The frame of a two-blade air damper needs its top and bottom closed. This part does either. Datum is the damper's centre line. The side walls stand 350 mm apart and are 254 mm deep along the air. The blades pivot 62 mm above and below the centre and are 122 mm wide, so when shut their outer edges come to 123 mm. At one end the frame bolts to a flat flange that reaches 185 mm from the centre, and at the other to a flat guard that reaches 178 mm, both with M10 bolts 160 mm from the centre line and 67.5 mm to each side. Outlet air from a blower, with some oil. The blades must not rub. 240 needed a year.

One folded channel gives both the wall beside the blade and the two bolting flanges. I use 3 mm S235, laser cut and folded, stiff enough to keep the joints closed between M10 bolts and easy to weld to the sides.

The web faces the air at 124 mm from the centre, 1 mm beyond the shut blade's edge. That is close enough to throttle well and still clears a painted, welded frame. It is 350 mm long to fit between the sides and 254 mm deep to match them.

The flanges stand 61 mm high and so end level with the taller mating face at 185 mm. Each has two 11 mm holes, 36 mm from the web's air face, which leaves room for nuts and a spanner outside the air passage.

The part in FreeCAD (millimetres):

```python
"""Damper cross channel. Its z = 0 is the web's air face, 124 mm from the damper's centre line, and z points away from that line."""

import FreeCAD as App
import Part
from FreeCAD import Vector

OUTLET_W = 350
OUTLET_FLANGE_H = 370
OUTLET_BOLT_PITCH, OUTLET_BOLT_Z = 135, 160
CROSS_BOLTS = [(u * 0.5 * OUTLET_BOLT_PITCH, v * OUTLET_BOLT_Z) for u in (-1, 1) for v in (-1, 1)]
DAMPER_L, DAMPER_T, VANE_PITCH = 254, 3, 124
CLEAR = {3: 3.4, 4: 4.5, 5: 5.5, 6: 6.6, 8: 9, 10: 11}


def rounded_block(length, width, height, z, radius):
    """A block that stands on height z, with its two lower edges along X rounded."""
    block = Part.makeBox(length, width, height, Vector(-length / 2, -width / 2, z))
    edges = [e for e in block.Edges
             if abs(e.CenterOfMass.x) < 1e-6 and abs(e.CenterOfMass.z - z) < 1e-6]
    return block.makeFillet(radius, edges)


def damper_channel(length, flange, holes):
    """The web lies on z = 0, the air runs along Y, and holes are (x, z) in both flanges."""
    y = DAMPER_L / 2
    # Inside radii are one thickness.
    outside = rounded_block(length, DAMPER_L, flange, 0, 2 * DAMPER_T)
    inside = rounded_block(length, DAMPER_L - 2 * DAMPER_T, flange, DAMPER_T, DAMPER_T)
    channel = outside.cut(inside)
    drills = [Part.makeCylinder(CLEAR[10] / 2, DAMPER_L + 2, Vector(x, -y - 1, z), Vector(0, 1, 0))
              for x, z in holes]
    return channel.cut(drills)


result = damper_channel(OUTLET_W, OUTLET_FLANGE_H / 2 - VANE_PITCH,
                        [(u, v - VANE_PITCH) for u, v in CROSS_BOLTS if v > 0])
Part.show(result)
```
